Rain and grit run down the ram of a solar tracker's tilt strut. Something must strip them off before the ram slides back into its tube.

The part lies on a plastic flange, 62 x 42 mm with 5 mm corners, centred on the ram. The ram is anodised aluminium, 50 x 24 mm with 7 mm corners, and moves 181 mm at about 2 mm/s. At the flange's face it has 0.37 mm of play a side. Four round bosses stand on the flange, 24.5 mm to the sides and 14.5 mm fore and aft of the centre. They are 6.2 mm across and 2.4 mm high. The M4 button heads seated on them are 7.6 mm across and hold the part down. When the ram is in, its eye stops 3.8 mm above the flange.

It stands in sun and rain all year, at -5 to 35 °C. The actuator has to reach IP54. Quantity: 2,000 a year.

Sun and rain decide the rubber: EPDM stands both. The shape is flat, so a steel-rule die cuts it from sheet.

The opening is 48.4 x 22.4 mm, 0.8 mm a side smaller than the ram. Its edge is therefore pressed against the ram and wipes in both directions, even with the ram hard over. The opening's corners follow the ram's, so the grip is the same all round while the ram stands in the middle.

A grip of 0.4 mm would be too small. When the ram shifts 0.37 mm to one side, only 0.03 mm of it would be left on the other, and a die-cut edge is easily 0.2 mm out, so a gap could open and let rain and grit by. The 0.8 mm leaves 0.43 mm with the ram hard over, and still 0.23 mm where the edge is 0.2 mm out.

I chose 3 mm sheet. The screw heads overlap the bosses by 0.7 mm and squeeze the rubber there to 2.4 mm, a fifth of its thickness, which holds it without glue. It also stays 0.8 mm clear of the ram's eye.

Four 6.2 mm holes fit over the bosses and locate the wiper, so its opening stays centred on the flange. The outline is 61 x 41.5 mm, just inside the flange's edge.

The model, in OpenSCAD:

```openscad
// Wiper.

$fn = 96;

CASE_WIDTH = 62;
TUBE_DEPTH = 42;
PORTS = [for (x = [-24.5, 24.5], y = [-14.5, 14.5]) [x, y]];
ROD_WIDTH = 50;
ROD_DEPTH = 24;
ROD_R = 7;
WIPER_THICK = 3;
WIPER_GRIP = 0.8;  // more than the ram's play and the die's error together
WIPER_BOSS_D = 6.2;

module pad(width, height, r) {
    offset(r = r)
        square([width - 2 * r, height - 2 * r], center = true);
}

module discs(d, at) {
    for (p = at)
        translate(p)
            circle(d = d);
}

module rod_section(grow = 0) {
    pad(ROD_WIDTH + 2 * grow, ROD_DEPTH + 2 * grow, ROD_R + grow);
}

linear_extrude(height = WIPER_THICK)
    difference() {
        pad(CASE_WIDTH - 1, TUBE_DEPTH - 0.5, 5);
        rod_section(-WIPER_GRIP);
        discs(WIPER_BOSS_D, PORTS);
    }
```
